Guard for the cooling air's outlet on a vacuum pump. A 250 mm fan blows through a window on each side of the machine, and a 12 mm test finger must not get in. The nearest fan edge is about 20 mm behind the guard.

The guard lies against the inside of an aluminium hood. Measured from the window's centre:
- window 124 mm wide, 211 mm high;
- six 3 mm rivets, at 68.5 mm left and right, at heights of −110.5, 0 and 110.5 mm;
- flat room of 164 x 232 mm; the hood's walls curve in beyond it.

About 0.04 m³/s of warm, dusty air passes each window, and should meet little resistance. Both sides take the same piece, so we need 6,000 a year.

Holes 8 mm square stop a 12 mm finger with room to spare; even their diagonal, 11.3 mm, is under 12.

The holes repeat every 9.6 mm, 13 across and 22 high, which leaves webs of 1.6 mm. That is more than the 1 mm sheet's thickness, so the webs survive punching. Open area is 286 x 64 = 18,300 mm², about 70% of the window, and the air passes at 0.04 / 0.0183 = 2.2 m/s.

The sheet measures 148 x 232 mm. A plain border of at least 11 mm surrounds the holes and takes the six 3.1 mm rivet holes. The outline stays on the hood's flat.

Mild steel DC01 punches cleanly and is painted afterwards. The piece is flat and symmetrical, so either face can go outward on either side.

The part in CadQuery (millimetres):

```python
"""Mesh."""

import cadquery as cq

MESH_Z, MESH_PITCH, MESH_HOLE, MESH_COUNT, MESH_SIZE, MESH_T = 149, 9.6, 8, (13, 22), (148, 232), 1
RIVETS = [(x, MESH_Z + z) for x in (-68.5, 68.5) for z in (-110.5, 0, 110.5)]

mesh = (
    cq.Workplane("XY")
    .rect(*MESH_SIZE)
    .rarray(MESH_PITCH, MESH_PITCH, *MESH_COUNT)
    .rect(MESH_HOLE, MESH_HOLE)
    .pushPoints([(x, z - MESH_Z) for x, z in RIVETS])
    .circle(3.1 / 2)
    .extrude(MESH_T)
)

result = mesh
```
